This tray hangs on the end of a tool cart and carries either a 20 kg tightening fixture or a cutter dispenser.

Positions are out from the cart's end face and sideways from its middle:
- M6 screws into the end face at ±157 mm, 28 mm below the tray's top.
- Side plates, screwed on after the tray, hold it, inner faces 666 mm apart and reaching 305 mm out, with M6 screws 37 and 276 mm out, 28 mm down.
- Fixture centre: 186.5 mm out, 220 mm to one side. Two M8 bolts 138 mm apart in the outward direction, which may vary by a few millimetres, and two 21 mm openings 144 mm apart sideways.
- Dispenser: M8 points 182.5 and 258.5 mm out, at −69, −21, 21 and 56 mm.
- Someone may lean on the outer edge with 250 N.
- Small parts must not roll off the outer edge. 600 a year.

Three walls 51 mm high give the screws their faces. The outer edge is only a 14 mm lip, low enough to reach over and still a stop for loose parts.

That lip is the weak place. A 250 N lean at its middle makes 250 × 666 / 4 = 42 N·m. Counting only the lip and a 60 mm strip of floor, about 144 mm³ of section modulus, that is 290 MPa. The rest of the floor helps, but mild steel would be marginal, so the tray is 2.66 mm S355.

It is laser-cut and bent up on four sides with a 4 mm inside radius, which suits the harder sheet. Reliefs at the corners let the bends meet. The fixture's bolts get slots, 34 × 10 mm, to take up its variation. The dispenser gets eight 9 mm holes.

The model, in CadQuery:

```python
"""Tray. The origin is the middle of its underside; the cart's end face is at x = 152.5, and out is -X."""

import cadquery as cq

T = 2.66  # 12 gauge
HARD_BEND_R = 4  # inside, for S355
RELIEF = T / 2  # a pan's corner relief reaches this far past the bends, with this radius
SEAM = 0.3  # above it, each wall ends this far short of the next
CORNER_R = 3
BOLT_HOLE = 7
DEPTH = 666
SIDE_DROP, SIDE_SPAN = 28, 314  # all screws' drop from the tray's top; span of the two in the end face
TRAY_L, TRAY_H, TRAY_LIP = 305, 51, 14
TRAY_BOLTS = (37, 276)  # out from the cart's end face
VISE_AT, VISE_SLOT, VISE_SLOT_SPAN, VISE_HOLE, VISE_HOLE_SPAN = (-34, 220), (34, 10), 138, 21, 144
DISPENSER_HOLES, DISPENSER_HOLE = [(x, y) for x in (-106, -30) for y in (-69, -21, 21, 56)], 9
UP = (True, True, False)


def raised_corner(edge):
    """Whether an edge is a cut corner of a sheet piece that stands above its foot."""
    return abs(edge.Length() - T) < 1e-4 and edge.Center().z > T


def pan(length, width, height, ends, radius):
    """A sheet on z = 0 with four edges folded up into closed corners; ends: the heights at -x and +x."""
    notch, seam = 2 * (radius + T + RELIEF), 2 * (T + SEAM)
    relief = cq.Workplane("XY").box(notch, notch, notch).edges().fillet(RELIEF).val()
    corners = cq.Workplane("XY").rarray(length, width, 2, 2)
    part = (
        cq.Workplane("XY")
        .box(length, width, height, centered=UP)
        .faces("<Z").edges().fillet(radius + T)
        .faces(">Z").shell(-T)
        .cut(corners.box(seam, seam, height, centered=UP, combine=False))
    )
    for x, end in zip((-length / 2, length / 2), ends):
        if end < height:
            part = part.cut(cq.Workplane("XY", origin=(x, 0, end)).box(seam, width, height, centered=UP))
    return (
        part.edges().filter(raised_corner).fillet(CORNER_R)
        .cut(corners.eachpoint(lambda loc: relief.moved(loc)))
    )


def tray_holes():
    """Fixings for a tool-changing vise and a cutter dispenser."""
    slots = (
        cq.Workplane("XY", origin=(*VISE_AT, 0))
        .pushPoints([(-VISE_SLOT_SPAN / 2, 0), (VISE_SLOT_SPAN / 2, 0)])
        .slot2D(*VISE_SLOT)
        .extrude(T)
    )
    vise_holes = (
        cq.Workplane("XY", origin=(*VISE_AT, 0))
        .pushPoints([(0, -VISE_HOLE_SPAN / 2), (0, VISE_HOLE_SPAN / 2)])
        .circle(VISE_HOLE / 2)
        .extrude(T)
    )
    dispenser_holes = cq.Workplane("XY").pushPoints(DISPENSER_HOLES).circle(DISPENSER_HOLE / 2).extrude(T)
    return slots.union(vise_holes).union(dispenser_holes)


side_bolts = (
    cq.Workplane("XZ")
    .pushPoints([(TRAY_L / 2 - x, TRAY_H - SIDE_DROP) for x in TRAY_BOLTS])
    .circle(BOLT_HOLE / 2)
    .extrude(DEPTH, both=True)
)
panel_bolts = (
    cq.Workplane("YZ")
    .pushPoints([(y, TRAY_H - SIDE_DROP) for y in (-SIDE_SPAN / 2, SIDE_SPAN / 2)])
    .circle(BOLT_HOLE / 2)
    .extrude(TRAY_L)
)

result = (
    pan(TRAY_L, DEPTH, TRAY_H, (TRAY_LIP, TRAY_H), HARD_BEND_R)  # the outer edge is a low lip
    .cut(tray_holes())
    .cut(side_bolts)
    .cut(panel_bolts)
)
```
